- Moving table of a cross slide that carries a robot arm.
- Datum: middle of the underside, x along the travel, z up.
- Below: four guide runners centred at (±38, ±35), each with four M3 threads in a 20 mm square, 3.5 deep. A ball-nut block has M4 threads at (±7, ±16).
- Above: a flat plate, held by M5 screws at (±60, ±52) that reach 10 deep, and located by 4 x 12 pins at (±60, 0), half in each piece.
- Rear: a switch flag on the face y = 60, with M3 screws at x = ±6, z = 7.5.
- End buffers, 10 across and centred at z = 8, face each other 494 apart. Travel is at least 320.
- Load: 35 Nm of tipping in any direction and 100 N down.
- 3 a year, used outdoors.

Everything screws down from above, and the next plate must then lie flat on top. All sixteen M3 and four M4 heads therefore sink into counterbores 6 mm deep. With 15 mm of thickness, 9 mm stay under each head, and an M3 x 12 screw enters the runner by 3 of its 3.5 mm.

The plate is milled from 6061, 140 x 120. Between the buffers that leaves 354 mm of travel. Tipping by 35 Nm bends the full section to about 8 MPa, so the screws set the thickness, not the strength.

The M5 holes are tapped right through. The pin holes are reamed 0.02 tight and 7 deep, so the pins stay here when the upper plate comes off. Two M3 holes in the rear face take the flag. The sides are plain and upright, and meet the buffers squarely. Anodising protects it outdoors.

The part in build123d (millimetres):

```python
"""Carriage."""

import math
from typing import NamedTuple
from build123d import *

PIN = (4, 12)
TABLE_PINS = (-60, 60)
GUIDE_Y = 35
CARRIAGE = (140, 120, 15)
RUNNER_X = 38
RUNNER_HOLES = 20
ADAPTER_FIX = (120, 104)
NUT_BLOCK_FIX = (14, 32)
FLAG_FIX = 6
PITCH = {2: 0.4, 2.5: 0.45, 3: 0.5, 4: 0.7, 5: 0.8, 6: 1, 6.35: 1.27, 8: 1.25, 12: 1, 22: 1, 24: 0.5, 28: 0.5}  # fine from M12 on
CORE = {2: 1.6, 2.5: 2.05, 3: 2.5, 4: 3.3, 5: 4.2, 6: 5, 6.35: 5.1, 8: 6.8, 12: 11}
CLEAR = {2: 2.4, 2.5: 2.9, 3: 3.4, 4: 4.5, 5: 5.5, 6: 6.6, 8: 9}
PRESS = 0.02
Y = Vector(0, 1, 0)
Z = Vector(0, 0, 1)
CUT, SIDES = Mode.SUBTRACT, (-1, 1)


def corners(length, width):
    return [(i * length / 2, j * width / 2) for i in SIDES for j in SIDES]


def facing(at, z_dir, x_dir=None):
    return Location(Plane(origin=at, x_dir=x_dir, z_dir=z_dir))


def broken(profile):
    """The corners of a profile; one with a third number is chamfered by so much."""
    out = []
    for k, p in enumerate(profile):
        if len(p) == 2:
            out.append(tuple(p))
            continue
        for q in (profile[k - 1], profile[(k + 1) % len(profile)]):
            share = p[2] / math.dist(p[:2], q[:2])
            out.append((p[0] + (q[0] - p[0]) * share, p[1] + (q[1] - p[1]) * share))
    return out


def outline(points, plane=Plane.XY):
    """A face in that plane; a corner with a third number is rounded by so much."""
    with BuildSketch() as sketch:
        with BuildLine():
            Polyline(*[p[:2] for p in points], close=True)
        make_face()
        for p in points:
            if len(p) == 3:
                fillet(sketch.vertices().sort_by_distance((*p[:2], 0))[0], p[2])
    return sketch.face().moved(Location(plane))


def prism(points, plane, start, end, mode=Mode.ADD):
    extrude(outline(points, plane.offset(start)), end - start, dir=plane.z_dir, mode=mode)


class Bore(NamedTuple):
    at: tuple
    along: Vector
    d: float
    depth: float
    thread: bool = False
    blind: bool = False
    sink: float = 0

    @property
    def drilled(self):
        """How deep the tap drill's full diameter goes."""
        return round(self.depth + 1.6 * PITCH[self.d], 1)


def tapped(at, along, size, depth, blind=True):
    return Bore(tuple(at), along, size, depth, True, blind)


def drill(bores):
    """Cuts plain, countersunk and tapped holes; a blind one ends in the drill's point."""
    tools = []
    for b in bores:
        r = b.d / 2
        mouth = [(0, 0.5), (b.sink / 2, 0.5), (b.sink / 2, 0), (r, r - b.sink / 2)] if b.sink else [(0, 0), (r, 0)]
        end = [(0, -b.depth - 0.3 * b.d * b.blind)]
        if b.blind and b.thread:
            end = [(CORE[b.d] / 2, -b.depth), (CORE[b.d] / 2, -b.drilled), (0, -b.drilled - 0.3 * CORE[b.d])]
        section = Face(Wire.make_polygon([(x, 0, z) for x, z in mouth + [(r, -b.depth)] + end]))
        tools.append(Solid.revolve(section, 360, Axis.Z).moved(facing(b.at, -b.along)))
    add(tools, mode=CUT)


def oblong(length, width, r=0):
    return [(i * length / 2, j * width / 2, r)[: 3 if r else 2] for i, j in ((-1, -1), (1, -1), (1, 1), (-1, 1))]


def pin_holes(points, along, play):
    """Reamed holes for one half of a locating pin each."""
    return [Bore(tuple(p), along, PIN[0] + play, PIN[1] / 2 + 1, blind=True) for p in points]


RUNNER_BORES = [tapped((u, v, 13), -Z, 3, 3.5, False) for u, v in corners(RUNNER_HOLES, RUNNER_HOLES)]
RUNNERS = corners(2 * RUNNER_X, 2 * GUIDE_Y)
RUNNER_SCREWS = [(x + b.at[0], y + b.at[1]) for x, y in RUNNERS for b in RUNNER_BORES]
CARRIAGE_SPOT = 6
CARRIAGE_CLEAR = [(RUNNER_SCREWS, CLEAR[3], 6), (corners(*NUT_BLOCK_FIX), CLEAR[4], 8)]  # places, hole, counterbore
CARRIAGE_BORES = [tapped((u, v, CARRIAGE[2]), -Z, 5, CARRIAGE[2], False) for u, v in corners(*ADAPTER_FIX)]
FLAG_TAPS = [tapped((i * FLAG_FIX, CARRIAGE[1] / 2, CARRIAGE[2] / 2), -Y, 3, 7.5) for i in SIDES]
TABLE_OUTLINE = oblong(*CARRIAGE[:2], 2)
CARRIAGE_PINS = pin_holes([(x, 0, CARRIAGE[2]) for x in TABLE_PINS], -Z, -PRESS)
t = CARRIAGE[2]
clear = CARRIAGE_CLEAR
spot = CARRIAGE_SPOT
bores = CARRIAGE_BORES + CARRIAGE_PINS + FLAG_TAPS
bevel = 0

with BuildPart() as part:
    prism(TABLE_OUTLINE, Plane.XY, 0, t)
    if bevel:
        prism(broken([(-CARRIAGE[1] / 2, 0), (CARRIAGE[1] / 2, 0), (CARRIAGE[1] / 2, t, bevel), (-CARRIAGE[1] / 2, t, bevel)]), Plane.YZ, -CARRIAGE[0] / 2, CARRIAGE[0] / 2, Mode.INTERSECT)
    drill([Bore((u, v, t), -Z, d, t) for places, d, _ in clear for u, v in places] + bores)
    drill([Bore((u, v, t), -Z, d, spot) for places, _, d in clear for u, v in places])

result = part.part
```
